We need a ring that holds the output bearing of a robot joint in its housing and also centres the joint in the customer's limb plate, which has a 60 mm bore.

Take z = 0 at the front face of the bearing's outer ring, which is 50 mm outside and 47 mm inside. The housing has a 60 mm recess whose floor is at z = −0.15, and its mounting face is at z = 0.6. Three M2.5 screws go into it on a 54.4 mm circle, 120° apart. The limb needs at least 1.5 mm of register above the mounting face.

A 42.5 mm output flange turns in the middle, with its face at z = 2.85, and nothing may stand above that. The bearing's inner ring turns too; its seal stands still in the outer ring, but must not be pressed. The leg can pull outwards with 100 N. Indoor use, 1,000 a year.

One ring does both jobs, so its outside is 59.95 mm: a slip fit in the recess and in the limb's bore. It is 2.6 mm thick, which leaves 2 mm of register and keeps it 0.25 mm below the flange's face.

It presses on the bearing only between 48 and 50 mm diameter. Inside that, a 0.3 mm relief clears the seal and the inner ring. The 43 mm bore leaves 0.25 mm round the turning flange.

The flat underside meets the bearing 0.15 mm before the rim meets the housing. The screws close that gap, so the bearing is always clamped and the ring can dish no further. The 100 N pull is 33 N for each screw's share of the ring. It acts 2.5 mm inside the screws, and the ring pries on its rim 2.5 mm outside them, so the pull adds up to 33 × 5 / 2.5 = 66 N to the load that closes the gap, still little for an M2.5. Heads are countersunk to stay out of the limb's way.

It is turned from 6061-T6 bar in two set-ups, drilled in a jig and anodised black.

The model, in build123d:

```python
"""Retainer."""

import math
from build123d import *

RETAINER_Z = 50
EDGE = 0.2  # broken edge
SLIP = 0.05  # off a spigot's diameter
THREADS = {2: (0.4, 1.6, 2.2), 2.5: (0.45, 2.05, 2.7), 3: (0.5, 2.5, 3.4), 4: (0.7, 3.3, 4.5)}  # pitch, tap drill, clearance hole
SUNK_HEADS = {2: (3.8, 1.3), 2.5: (4.7, 1.5)}  # DIN 7991 head and key
SUNK = 0.05  # a countersunk head lies this far under its face
CARRIER_BEARING = (40, 50, 6, 43, 47)  # 6708
CARRIER_SEAT_D, CARRIER_BORE_D, CARRIER_W = CARRIER_BEARING[:3]
CARRIER_LIP_D = 48  # shoulders on the outer rings
UPPER_BEARING_Z = 41.4
CLAMP_Z = UPPER_BEARING_Z + CARRIER_W
RECESS_D = 60
RETAINER_D, RETAINER_BORE_D = RECESS_D - SLIP, 43
RETAINER_RELIEF = 0.3  # clear of the bearing's seal
RETAINER_PCD = 54.4
RETAINER_COUNT = 3
RETAINER_M = 2.5


def polar(radius, angle, across=0):
    """The point at that radius and angle, moved across the ray to its left."""
    c, s = math.cos(math.radians(angle)), math.sin(math.radians(angle))
    return radius * c - across * s, radius * s + across * c


def ring_of(count, first=0):
    return [first + k * 360 / count for k in range(count)]


def at(level, angle=0, radius=0, across=0):
    """A place at that level and radius, with its x axis pointing outward."""
    return Location((*polar(radius, angle, across), level), (0, 0, angle))


def chamfered(corners):
    """(diameter, level) points of a turned outline; a third number chamfers that corner."""
    points = []
    for k, (d, z, *size) in enumerate(corners):
        for other in (corners[k - 1], corners[(k + 1) % len(corners)]) if size else ():
            share = size[0] / math.hypot((other[0] - d) / 2, other[1] - z)
            points.append((d + (other[0] - d) * share, z + (other[1] - z) * share))
        points += [] if size else [(d, z)]
    return points


def half_section(corners, datum=0):
    """The sketch of a turned piece whose own z = 0 lies at the level datum."""
    with BuildSketch(Plane.XZ) as sketch:
        Polygon(*[(d / 2, z - datum) for d, z in chamfered(corners)], align=None)
    return sketch.sketch


def sunk_hole(m, above=0):
    """Radius, countersink radius and cone of a hole for a countersunk screw, starting so far above the face."""
    return dict(radius=THREADS[m][2] / 2, counter_sink_radius=SUNK_HEADS[m][0] / 2 + SUNK + above, counter_sink_angle=90)


with BuildPart() as retainer:
    revolve(half_section([(RETAINER_D, CLAMP_Z, 1.5 * EDGE), (RETAINER_D, RETAINER_Z, EDGE / 2), (RETAINER_BORE_D, RETAINER_Z, EDGE / 2), (RETAINER_BORE_D, CLAMP_Z + RETAINER_RELIEF),
                          (CARRIER_LIP_D, CLAMP_Z + RETAINER_RELIEF), (CARRIER_LIP_D, CLAMP_Z, EDGE / 2)], CLAMP_Z), Axis.Z)
    with Locations([at(RETAINER_Z - CLAMP_Z, a, RETAINER_PCD / 2) for a in ring_of(RETAINER_COUNT)]):
        CounterSinkHole(**sunk_hole(RETAINER_M))

result = retainer.part
```
